- Purpose: joins a breaker's outgoing terminal to the foot of its bimetal, and lets the works adjust where the bimetal's tip stands.
- Datum: terminal screw's axis, at the top of the cable space; x inward, y up.
- Terminal: M6 screw pressing down with about 3 kN; cage 9.1 mm wide inside, its pocket reaching to x 5.55. The cable enters from -x. A case wall, pierced for the adjusting tool, stands from x 5.55 to 6.7; a ledge above the cable's mouth, from x -5.45 outward, carries the tongue's tip.
- Bimetal: brazed on a vertical face at x 12.1, from y -13.8 to -5.0, the strip standing on the far side of that face.
- Adjustment: the tip, at y 32, must shift 0.6 mm each way and stay put. The tool comes through the cable opening at y -6.3; an M2 x 4 set screw is available.
- 80 A continuous, in a warm case.
- 300,000 a year.

The plate has to conduct and also be a spring that doesn't relax when warm. Pure copper would creep, so I take CuCr1Zr, 8 x 1.5 mm, from a progressive die, and silver it.

From the tongue, with its upturned lead-in, the strip bends down beside the cage's pocket, turns through a U of 1.2 mm inner radius and rises again as the leg that carries the bimetal. The set screw passes through the first leg and presses on the second, 2.4 mm away. Spreading the U tilts the bimetal: 0.6 mm at its tip is about 0.75 degrees, or 0.1 mm at the screw. This is sensitive, a fraction of a turn, so the screw must be locked after setting.

The U is formed a degree closer than it sits, so the screw stays loaded over the whole range. That needs a U that keeps its temper, and brazing endangers it: the joint starts 0.7 mm above the U, silver brazing alloys melt above 600 °C, and CuCr1Zr softens from about 500 °C. So the bimetal must be brazed in a short pulse with the U held in a copper chill, and the U's hardness checked on the first pieces. A drawn collar adds 0.8 mm to the 1.5 mm strip and gives the M2 thread 2.3 mm.

CAD program (build123d, mm):

```python
"""Load plate, drawn as it sits, with the U already spread a degree by its screw.

The brief's datum lies here at x 35, y 27.3; y is up as there, but x runs outward, toward the cable."""

from math import copysign
from build123d import *

SUB, UP = Mode.SUBTRACT, (Align.CENTER, Align.CENTER, Align.MIN)
MOUTH_TOP = 27.3
BAR_T, BAR_W, BAR_R = 1.5, 8, 2.25
TONGUE = MOUTH_TOP + BAR_T / 2
TONGUE_TIP = [(40.65, TONGUE + 1.5), (38.5, TONGUE, BAR_R)]  # turned up: it leads the cable in and lies on a ledge above the mouth
HEM = (25.6, 12.8)
HEM_R = 1.95
HEM_TOP = 22.3
LOAD_PLATE = [*TONGUE_TIP, (HEM[0] + HEM_R, TONGUE, BAR_R), (HEM[0] + HEM_R, HEM[1])]
ADJUSTER = 21
ADJUSTER_D = 2
ADJUSTER_COLLAR = 0.8


def rounded(points):
    """A face through the points; a third number rounds that corner."""
    face = Face(Wire.make_polygon([p[:2] for p in points]))
    for x, y, radius in (p for p in points if len(p) == 3):
        face = face.fillet_2d(radius, [face.vertices().sort_by_distance((x, y))[0]])
    return face if face.normal_at().Z > 0 else -face


def band(path, thickness, past=0):
    """The edge view of a bent strip, from its middle line (x, y, and the radius of each bend)."""
    points = [Vector(p[:2]) for p in path]
    ways = [(b - a).normalized() for a, b in zip(points, points[1:])]
    points[0], points[-1] = points[0] - ways[0] * past, points[-1] + ways[-1] * past
    sides = []
    for half in (thickness / 2, -thickness / 2):
        sides.append([])
        for point, (_, _, *radius), a, b in zip(points, path, ways[:1] + ways, ways + ways[-1:]):
            corner = point + Vector(0, 0, half / (1 + a.dot(b))).cross(a + b)
            sides[-1].append((corner.X, corner.Y, *[r - copysign(1, a.cross(b).Z) * half for r in radius]))
    return rounded(sides[0] + sides[1][::-1])


with BuildPart() as plate:
    with BuildSketch():
        with Locations(HEM):
            Circle(HEM_R + BAR_T / 2)
            Circle(HEM_R - BAR_T / 2, mode=SUB)
            Rectangle(4 * HEM_R, 2 * HEM_R, align=(Align.CENTER, Align.MIN), mode=SUB)
        add([band(LOAD_PLATE, BAR_T), band([(HEM[0] - HEM_R, y) for y in (HEM[1], HEM_TOP)], BAR_T)])
    extrude(amount=BAR_W / 2, both=True)
    with Locations(Plane((HEM[0] + HEM_R + BAR_T / 2, ADJUSTER, 0), z_dir=(-1, 0, 0))):
        Cylinder((ADJUSTER_D + BAR_T) / 2, BAR_T + ADJUSTER_COLLAR, align=UP)
        Cylinder(ADJUSTER_D / 2, BAR_T + ADJUSTER_COLLAR, align=UP, mode=SUB)  # M2

result = plate.part
```
